- Two push buttons on the front of a breaker rock on this one pin.
- Datum: the middle between two steel frames. Their inner faces are at ±40 mm, they are 3 mm thick, and each has a 4 mm hole for the pin.
- Button hubs: 27.7 mm wide, centred at ±26 mm, with 4 mm bores.
- The buttons must not slide along the pin or touch each other, and the pin must not work out of the frames.
- The frames are closed over the pin and buttons at assembly.
- Load: a hard push of 100 N on one button, which with the reaction at its far end puts up to 140 N on the pin; 16.5 degrees of swing.
- 3,000 a year.

A collar in the middle answers all three demands on position. It is 6 mm in diameter and 24 mm long. Each button sits between it and a frame with 0.3 mm of play. Since the buttons can't leave, neither can the pin, and no clips or grooves are needed.

The ends are 3.9 mm, to turn freely in the 4 mm holes and bores, and they finish flush with the frames' outsides, 86 mm apart.

For a hard push I take the load at one point, 14 mm from the frame: 140 x 66/80 x 14 = 1617 N mm. The section modulus at 3.9 mm is 5.8 mm³, so the stress is about 280 MPa. The wide hub spreads the load and lowers it further. Drawn 11SMnPb30 takes that and turns quickly; zinc plating finishes it.

The part in CadQuery (millimetres):

```python
"""Button pin."""

import cadquery as cq

PIN_PLAY = 0.1
PLATE = 3
FRAME_X = 40
BUTTON_X = 26
LEAD = 0.5

pin = (
    cq.Workplane("YZ")
    .circle((4 - PIN_PLAY) / 2)
    .extrude(FRAME_X + PLATE, both=True)
    .faces("<X or >X")
    .edges()
    .chamfer(LEAD)
)
collar = cq.Workplane("YZ").circle(6 / 2).extrude(BUTTON_X - 14, both=True)

result = pin.union(collar)
```
